A grinder's table cylinder is driven by 7 l/min of oil at 14 bar, and this body houses the valves that start, throttle and reverse it. From the middle of its gasketed seat on the saddle (x right, y rear, z up, in mm): two 20 mm quarter-turn plugs enter from the top at x -40 and 42, y 0, down to z 21; an 11 mm spool slides 10 along y at x 0, z 44; a throttle with an M20 x 1.5 bonnet enters the front at x -54, z 44; hoses meet the rear at z 17, tank and pump (G1/4) at x -65 and -44, cylinder (G1/8) at -20 and 18; a small line leaves downward at x -11, y 0. M6 screws rise at (-28, -38), (55, -32), (-32, 27) and (55, 34), in a recess 158 wide; dust settles on top, and 60 are built yearly.

Three valves and a throttle must be linked without pipes, so all the oilways lie in one block, 154 x 98 x 67 mm, milled from iron bar. Hardened steel plugs and spool run well in honed iron, and drilled oilways need no cored casting.

- **One level:** spool and plugs share the height of 44 mm, so straight drillings join them. Their outer ends are plugged.
- **Channels:** links that would need slanted holes are milled 6 mm wide and 5 mm deep in the underside, where the gasket closes them. The plug bores end 16 mm above them.
- **Risers:** those for the full flow are 6 mm: 117 cm³/s / 28.3 mm² = 4.1 m/s. Pilot risers carry little and are 4.5 mm.
- **Screws:** with full pressure in every channel but the return, the gasket pushes with 295 x 6 x 1.4 = 2.5 kN, or 31 N/mm² in four M6 screws. They come from below and leave the top free for levers.

The part in CadQuery (millimetres):

```python
"""Valve block."""

import math
import cadquery as cq

RIGHT, LEFT, BACK, FRONT, DOWN = (1, 0, 0), (-1, 0, 0), (0, 1, 0), (0, -1, 0), (0, 0, -1)
SIDES = (-1, 1)
STANDING = (True, True, False)


def seat(point, way):
    """A plane that faces along way: a screw's head lies on that side, its hole on the other."""
    return cq.Plane(point, xDir=BACK if way[0] else RIGHT, normal=way)


G_EIGHTH = 9.73
G_QUARTER = 13.16
PORT_DEEP, PLUG_HOLE = 11.5, 8.5  # tapped for a fitting, and for the plug of a drilling
VALVE_HALF, VALVE_SIDE, VALVE_HIGH, VALVE_EDGE = 77, 49, 67, 1.5
VALVE_SEAT = 16
VALVE_SCREWS = [seat((x, y, -VALVE_SEAT), DOWN) for x, y in ((-28, -38), (55, -32), (-32, 27), (55, 34))]
PLUG_D = 20
PLUG_DEEP = 46
GLAND_HIGH = 8
RUN_X = -40
PILOT_X = 42
RUN_VALVE = cq.Plane.named("XY", (RUN_X, 0, VALVE_HIGH)).rotated((0, 0, -121))  # x: the middle of the lever's swing
FINGER_SPREAD = 32
REVERSING_VALVE = cq.Plane.named("XY", (PILOT_X, 0, VALVE_HIGH)).rotated((0, 0, 90 + FINGER_SPREAD / 2))
VALVES = [RUN_VALVE, REVERSING_VALVE]
THROTTLE_X, GAUGE_X, GAUGE_Z, SPOOL_Z = -54, 31, 24, 44
THROTTLE, VALVE_CAP, BLEED_SCREW, GAUGE_PLUG = (
    seat((x, -VALVE_SIDE, z), FRONT)
    for x, z in ((THROTTLE_X, SPOOL_Z), (0, SPOOL_Z), (52, 48), (GAUGE_X, GAUGE_Z))
)
THROTTLE_SEAT = 24
FACE_RINGS = [(THROTTLE, 21), (VALVE_CAP, 31)]
FACE_RING_DEEP = 1.55
VALVE_CAP_DEEP = 13
OILWAY, RISER, PILOT_WAY, GALLERY, BYPASS_Z, PORT_Z, PILOT_Y = 5, 6, 4.5, 10, 28, 17, 35.5
SPOOL_D = 11
SPOOL_PLUG_LONG = 10
THROW_OUT_X = -11
SPOOL_PLUG = seat((0, VALVE_SIDE, SPOOL_Z), BACK)
PORT_X, INLET_X, DRAIN_X, PORT_Y = {"T": -65, "P": -44, "A": -20, "B": 18}, -56, 62, 34
PORTS = [
    (seat((PORT_X[name], VALVE_SIDE, PORT_Z), BACK), d, VALVE_SIDE - y + 3)
    for name, d, y in (("T", G_QUARTER, PORT_Y), ("P", G_QUARTER, PORT_Y), ("A", G_EIGHTH, -GALLERY), ("B", G_EIGHTH, GALLERY))
]
CROSS_DRILLINGS = [
    *[(seat((s * VALVE_HALF, 0, SPOOL_Z), (s, 0, 0)), OILWAY, VALVE_HALF - 2) for s in SIDES],
    *[(seat((VALVE_HALF, s * PILOT_Y, SPOOL_Z), RIGHT), OILWAY, VALVE_HALF - 2) for s in SIDES],
    *[(seat((-VALVE_HALF, s * GALLERY, BYPASS_Z), LEFT), OILWAY, VALVE_HALF + 3) for s in SIDES],
    (seat((PILOT_X, VALVE_SIDE, SPOOL_Z), BACK), PILOT_WAY, VALVE_SIDE + PILOT_Y + 0.5),
    (seat((RUN_X, VALVE_SIDE, SPOOL_Z), BACK), OILWAY, VALVE_SIDE + 3 * GALLERY),
]
RISERS = [
    *[(0, k * GALLERY, SPOOL_Z) for k in (-2, -1, 1, 2)], (INLET_X, 0, SPOOL_Z + 1),  # they carry the pump's whole flow
    *[(THROTTLE_X, -k * GALLERY, SPOOL_Z + 3) for k in (2, 3)], (RUN_X, -3 * GALLERY, SPOOL_Z + 3),
    (PORT_X["T"], PORT_Y, PORT_Z), (PORT_X["P"], PORT_Y, PORT_Z), (PORT_X["A"], -GALLERY, PORT_Z), (PORT_X["B"], GALLERY, PORT_Z),
]
PILOT_RISERS = [(DRAIN_X, 0, SPOOL_Z + 1), (GAUGE_X, -2 * GALLERY, GAUGE_Z + 1), (THROW_OUT_X, 0, SPOOL_Z + 1)]
CHANNELS = [
    [(PORT_X["P"], PORT_Y), (PORT_X["P"], 12), (INLET_X, 0)],
    [(PORT_X["A"], -GALLERY), (0, -GALLERY)],
    [(PORT_X["B"], GALLERY), (0, GALLERY)],
    [(0, 2 * GALLERY), (DRAIN_X, 2 * GALLERY), (DRAIN_X, -2 * GALLERY), (THROTTLE_X, -2 * GALLERY)],
    [(RUN_X, -3 * GALLERY), (-67, -3 * GALLERY), (-67, 20), (PORT_X["T"], PORT_Y)],
]
OIL_CHANNEL = 6


def holes(body, places, d, depth):
    """Holes that start at screws' seats."""
    for place in places:
        drill = cq.Workplane(place).workplane(offset=-depth).cylinder(depth, d / 2, centered=STANDING, combine=False)
        body = body.cut(drill)
    return body


def lead_in(body, places, d, wide=0.5):
    """A chamfer at the mouth of holes."""
    cone = cq.Solid.makeCone(d / 2, d / 2 + wide, wide, cq.Vector(0, 0, -wide))
    for place in places:
        body = body.cut(cq.Workplane(obj=cone.moved(place.location)))
    return body


def channel(body, line, wide, deep):
    """What an end mill cuts along a line."""
    sketch = cq.Sketch()
    for (x1, y1), (x2, y2) in zip(line, line[1:]):
        length, angle = math.hypot(x2 - x1, y2 - y1), math.degrees(math.atan2(y2 - y1, x2 - x1))
        sketch = sketch.push([((x1 + x2) / 2, (y1 + y2) / 2)]).slot(length, wide, angle)
    sketch = sketch.reset().clean()
    return body.cut(cq.Workplane("XY").placeSketch(sketch).extrude(deep))


body = (
    cq.Workplane("XY")
    .box(2 * VALVE_HALF, 2 * VALVE_SIDE, VALVE_HIGH, centered=STANDING)
    .edges("|Z").chamfer(VALVE_EDGE)
    .faces(">Z").edges().chamfer(VALVE_EDGE)
)
body = holes(body, VALVES, PLUG_D, PLUG_DEEP)
body = lead_in(body, VALVES, PLUG_D, 1)
for valve in VALVES:
    gland_screws = (
        cq.Workplane(valve)
        .workplane(offset=GLAND_HIGH - 4.5 - 15)
        .polarArray(42 / 2, 90, 360, 2)
        .cylinder(15, 4 / 2, centered=STANDING, combine=False)
    )
    body = body.cut(gland_screws)
body = holes(body, VALVE_SCREWS, 6, VALVE_SEAT + 12)
body = holes(body, [THROTTLE], 20, 15)
body = holes(body, [THROTTLE], 14, THROTTLE_SEAT)
body = holes(body, [THROTTLE], 4, VALVE_SIDE - 2 * GALLERY)
body = holes(body, [VALVE_CAP], 30, VALVE_CAP_DEEP)
for place, inside in FACE_RINGS:
    body = holes(body, [place], inside + 4, FACE_RING_DEEP)
body = holes(body, [BLEED_SCREW], 6, 14)
body = holes(body, [GAUGE_PLUG], 8, 11)

# the spool's bore, the ports and the oilways
body = holes(body, [GAUGE_PLUG], OILWAY, VALVE_SIDE - 2 * GALLERY + 3)
body = holes(body, [VALVE_CAP], SPOOL_D, 2 * VALVE_SIDE)
body = lead_in(body, [seat((0, VALVE_CAP_DEEP - VALVE_SIDE, SPOOL_Z), FRONT)], SPOOL_D)
body = holes(body, [SPOOL_PLUG], G_QUARTER, SPOOL_PLUG_LONG + 2.5)
for place, d, deep in PORTS:
    body = holes(body, [place], d, PORT_DEEP)
    body = holes(body, [place], OILWAY + 1, deep)
for place, d, deep in CROSS_DRILLINGS:
    body = holes(body, [place], 6, PLUG_HOLE)
    body = holes(body, [place], d, deep)
for d, risers in ((RISER, RISERS), (PILOT_WAY, PILOT_RISERS)):
    for x, y, high in risers:
        body = holes(body, [cq.Plane.named("XY", (x, y, high))], d, high)
for line in CHANNELS:
    body = channel(body, line, OIL_CHANNEL, OILWAY)

result = body
```
